The front half of a friendly robot head, about 220 wide. The origin is the head's middle, with −y forward and z up.
- It meets the rear half at y = 22.
- A metal frame inside has cheeks with outer faces at x = ±108.5 and M3 threads at y = −4, z = −2 and 38.
- Two round eyes, 56 across, sit at (±57, −86, 29), turned 20 degrees outward and 6 up, and are glued in.
- Ears snap on by 14 mm pegs at y = 8, z = 18.
- A sensor's foot, 16 wide over its rivets, passes up through the crown between y = −83 and −51.
- Below, the neck needs an opening 76 wide, from y = −30 back to the joint.
- The face should have brows, a slight nose and a smile.
- It carries only the eyes and ears. Ten a year.

A doubly curved face with holes in many directions would need a costly mould, so for ten a year I sinter it in PA12 and paint it.

The wall is 3.5 at the sides, where the ears snap in and the screws clamp, and thins in proportion to about 3 in front. The shell's half width of 112 then sits on the frame's cheeks, held by two 3.4 mm holes a side.

- The eye holes are 56.4, bored along each eye's own axis. Two slits, 4.5 wide, curve round each eye as brows.
- The smile is a groove 7 wide and deeper than the wall, so a rib 12 wide backs it from inside and keeps the face closed.
- The nose is part of a ball that reaches y = −99.5 and stands about 2 out of the face there.
- A notch 18 x 38 clears the sensor's foot, and an opening 80 wide the neck.
- The ears' holes are 14.2.

The model, in build123d:

```python
"""Face shell."""

import math
from bisect import bisect
from functools import cache
from itertools import accumulate
from build123d import *

X, Y, Z = Vector(1, 0, 0), Vector(0, 1, 0), Vector(0, 0, 1)
SIDES = (1, -1)  # the robot's left, then its right
CLEAR = {2: 2.4, 2.5: 2.9, 3: 3.4, 4: 4.5, 5: 5.5, 6: 6.6, 8: 9}


def aimed(at, way, across=None):
    """The place at a point whose z axis runs along way."""
    return Location(Plane(origin=at, z_dir=way, x_dir=across))


def section(x, y0, y1, z0, z1, n, mid, slope, side):
    """The outline across X at x: y0 to y1 wide at height mid, z0 to z1 high. n: 2 an ellipse, 3 full, 6 nearly square; (above, below) if they differ. Both halves lean in from mid by slope, the draft."""
    y, half, edges = (y0 + y1) / 2, (y1 - y0) / 2, []
    for high, power in zip((z1 - mid, z0 - mid), n if isinstance(n, tuple) else (n, n)):
        if abs(high) < 1e-6:
            edges.append(Edge.make_line((x, y1, mid), (x, y0, mid)))
            continue
        lean = min(slope * abs(high), 0.6 * half)
        turns = [k * math.pi / 400 for k in range(401)]
        rise = [abs(math.sin(t)) ** (2 / power) if 0 < k < 400 else 0 for k, t in enumerate(turns)]
        fine = [Vector(x, y + (half - lean * r) * math.copysign(abs(math.cos(t)) ** (2 / power), math.cos(t)), mid + high * r) for t, r in zip(turns, rise)]
        run = [0, *accumulate((b - a).length for a, b in zip(fine, fine[1:]))]
        spots = [(bisect(run, s := run[-1] * k / 12) - 1, s) for k in range(1, 12)]
        points = [fine[0], *(fine[i] + (fine[i + 1] - fine[i]) * ((s - run[i]) / (run[i + 1] - run[i])) for i, s in spots), fine[-1]]
        ways = [Vector(0, -lean, way * high).normalized() * (run[-1] / 12) for way in (1, -1)]
        edges.append(Edge.make_spline(points, ways, parameters=list(range(13)), scale=False))
    return Wire([edges[side < 0], Edge.make_line((x, y0, mid), (x, y1, mid))] if side else edges)


def rounded(s, depth, how):
    """Rows that close the end s over depth: a "dome", a barrel about "y" or "z" (which narrows at its tip, for draft), or "flat" with an edge of that radius."""
    x, y0, y1, z0, z1, n, mid = s
    y, out = (y0 + y1) / 2, []
    for f in (0.12, 0.2, 0.3, 0.4, 0.5, 0.6, 0.7, 0.8, 0.87, 0.93, 0.97, 0.99, 1):
        fy, fz = {"dome": (f, f), "y": (1, f), "z": (f, 1 - (1 - f) ** 4 * 1.3), "flat": (1, 1)}[how]
        edge = abs(depth) * (1 - f) * (how == "flat")
        out.append((x + depth * (1 - math.sqrt(1 - f * f)), y + (y0 - y) * fy + edge, y + (y1 - y) * fy - edge, mid + (z0 - mid) * fz + edge, mid + (z1 - mid) * fz - edge, n, mid))
    return out


def even(rows):
    """Rows at even steps, on curves that pass through the given ones and never overshoot them: a loft through uneven sections bulges."""
    flat = [(*r[:5], *(r[5] if isinstance(r[5], tuple) else (r[5], r[5])), r[6]) for r in rows]
    steps = [math.hypot(b[0] - a[0], max(abs(v - u) for u, v in zip(a[1:5], b[1:5]))) for a, b in zip(flat, flat[1:])]
    rates = [[(v - u) / h for u, v in zip(a, b)] for a, b, h in zip(flat, flat[1:], steps)]
    slopes = [rates[0], *([2 * p * q / (p + q) if p * q > 0 else 0 for p, q in zip(a, b)] for a, b in zip(rates, rates[1:])), rates[-1]]
    out, count = [], min(max(round(sum(steps) / 15), 20), 40)
    for i in range(count):
        s, k = i * sum(steps) / (count - 1), 0
        while k < len(steps) - 1 and s > steps[k]:
            s, k = s - steps[k], k + 1
        t, h = s / steps[k], steps[k]
        r = [(1 + 2 * t) * (1 - t) ** 2 * a + t * (1 - t) ** 2 * h * p + t * t * (3 - 2 * t) * b + t * t * (t - 1) * h * q for a, b, p, q in zip(flat[k], flat[k + 1], slopes[k], slopes[k + 1])]
        out.append((*r[:5], (r[5], r[6]), r[7]))
    return out


def laid(rows, wall, start, end, past):
    rows = [(*r[:5], r[5] if len(r) > 5 else 2.5, r[6] if len(r) > 6 else (r[3] + r[4]) / 2) for r in rows]
    if wall:
        slope = lambda k, i: (rows[min(k + 1, len(rows) - 1)][i] - rows[max(k - 1, 0)][i]) / (rows[min(k + 1, len(rows) - 1)][0] - rows[max(k - 1, 0)][0])
        rows = [(r[0], *(r[i] + wall * math.hypot(1, slope(k, i)) * (1 if i % 2 else -1) for i in range(1, 5)), *r[5:]) for k, r in enumerate(rows)]
    for way, how in ((1, start), (-1, end)):
        first, rest = (rows[0], rows[1:]) if way > 0 else (rows[-1], rows[-2::-1])
        first = (first[0] + way * (wall if how else -past * bool(wall)), *first[1:])
        rows = ((rounded(first, way * max(how[0] - wall, 1), how[1]) if how else [first]) + rest)[::way]
    return even(rows)


def body(rows, wall=0.0, start=None, end=None, side=0, past=1.0, draft=1.5, at=Plane.XY):
    """A smooth solid along X through rows (x, y0, y1, z0, z1, n, mid); n and mid may be left off; mid = z0 (a flat bottom) is for solid bodies with square or dome ends only.
    start, end: (depth, "dome", "y", "z" or "flat") closes that end inside the first or last x, round or with an edge radius, and the next row lies further in than depth; None cuts it square and leaves it open.
    With wall: the room inside, which runs past an open end. side: 1 or -1 gives only what lies above or below mid; a room then reaches 1 past it, so that a half shell is the one less the other. at: where X, Y and Z lie."""
    rows = [(*r[:6], r[6] - side * bool(wall)) for r in laid(rows, wall, start, end, past)]
    near = [(rows[max(k - 1, 0)], rows[min(k + 1, len(rows) - 1)]) for k in range(len(rows))]
    steep = [min(math.hypot(1, max(abs(b[1] - a[1]), abs(b[2] - a[2])) / (b[0] - a[0])), 4) for a, b in near]
    return Solid.make_loft([at * section(*r, math.tan(math.radians(draft)) * s, side) for r, s in zip(rows, steep)])


HEAD_HALF, HEAD_WALL, HEAD_SEAM = 112, 3.5, 22  # the wall at the sides; it thins in proportion where the head is smaller
HEAD_ROWS = [(x, *sizes, 2.2, 16) for x, *sizes in ((0, -98, 103, -90, 103), (25, -96, 102, -90, 102), (50, -90, 98, -88, 99), (75, -81, 90, -83, 91), (95, -72, 79, -74, 83), (106, -65, 70, -63, 76),
                                                (HEAD_HALF, -54, 60, -48, 66))]
HEAD_ROWS = [(-x, *rest) for x, *rest in HEAD_ROWS[:0:-1]] + HEAD_ROWS
NECK_GAP = (80, 116, 26)  # the opening underneath: width, depth and its middle
EYE_X, EYE_Y, EYE_Z, EYE_YAW, EYE_PITCH = 57, -86, 29, 20, 6
EYE_D = 56
BROW_R = 33
BROW_W = 4.5
BROWS = ((55, 140), (-135, 160))  # start and sweep of the two slits, from the outer corner upward
SMILE_R, SMILE_Z, SMILE_SWEEP, SMILE_W = 52, -48, 72, 7
NOSE = (0, -58, 2, 40)  # a ball that only just stands out of the face
EAR_Y = 8
EAR_Z = 18
EAR_PEG = 14
FRAME_TOP = 52
SHELL_SCREWS = [(y, z) for y in (-4, 33) for z in (-2, 38)]  # under the ears
SENSOR_NOTCH = (18, 38, -66)


def eye_frame(side):
    """z looks out of the face, x toward the outer corner."""
    look = Vector(side * math.tan(math.radians(EYE_YAW)), -1, math.tan(math.radians(EYE_PITCH))).normalized()
    return aimed((side * EYE_X, EYE_Y, EYE_Z), look, (Z.cross(look) * side).normalized())


@cache
def head_body(wall):
    return scale(body(HEAD_ROWS, draft=0), 1 - wall / HEAD_HALF, about=(0, 0, 0), mode=Mode.PRIVATE)


def head_shell(way):
    """The half of the hollow head that lies that way along y from the seam."""
    with BuildPart() as shell:
        add(head_body(0))
        if way < 0:
            with Locations(NOSE[:3]):
                Sphere(NOSE[3] + 1.5)
        add(head_body(HEAD_WALL), mode=Mode.SUBTRACT)
        split(bisect_by=Plane((0, HEAD_SEAM + 0.15 * way, 0), z_dir=Y * way))
        with BuildSketch(Plane.XY.offset(-45)):
            with Locations((0, NECK_GAP[2])):
                RectangleRounded(*NECK_GAP[:2], 14)
        extrude(amount=-70, mode=Mode.SUBTRACT)
        with Locations(*[aimed((side * HEAD_HALF, y, z), X * side) for side in SIDES for y, z in SHELL_SCREWS if (y - HEAD_SEAM) * way > 0]):
            Hole(CLEAR[3] / 2, HEAD_WALL + 2)
    return shell.part


def smile(width, depth):
    """An arc of that width, from outside the face to that depth."""
    with BuildPart() as groove:
        with BuildSketch(Plane.XZ.offset(40)):
            with BuildLine(mode=Mode.PRIVATE) as arc:
                CenterArc((0, SMILE_Z + SMILE_R), SMILE_R, -90 - SMILE_SWEEP / 2, SMILE_SWEEP)
            SlotArc(arc.wire(), width)
        extrude(amount=70)
        add(head_body(depth), mode=Mode.SUBTRACT)
    return groove.part


with BuildPart() as face:
    add(head_shell(-1))
    for side in SIDES:
        with Locations(eye_frame(side)):
            Cylinder(EYE_D / 2 + 0.2, 40, mode=Mode.SUBTRACT)
        with BuildSketch(Plane(eye_frame(side))):
            for start, sweep in BROWS:
                with BuildLine(mode=Mode.PRIVATE) as brow:
                    CenterArc((0, 0), BROW_R, side * start, side * sweep)
                SlotArc(brow.wire(), BROW_W)
        extrude(amount=22, both=True, mode=Mode.SUBTRACT)
        with Locations(aimed((side * HEAD_HALF, EAR_Y, EAR_Z), X * side)):
            Hole(EAR_PEG / 2 + 0.1, HEAD_WALL + 2)
    add(smile(SMILE_W + 5, 2 * HEAD_WALL + 1) & head_body(HEAD_WALL / 2))
    add(smile(SMILE_W, HEAD_WALL + 1), mode=Mode.SUBTRACT)
    with BuildSketch(Plane.XY.offset(FRAME_TOP)):
        with Locations((0, SENSOR_NOTCH[2])):
            RectangleRounded(*SENSOR_NOTCH[:2], 5)
    extrude(amount=50, mode=Mode.SUBTRACT)

result = face.part
```
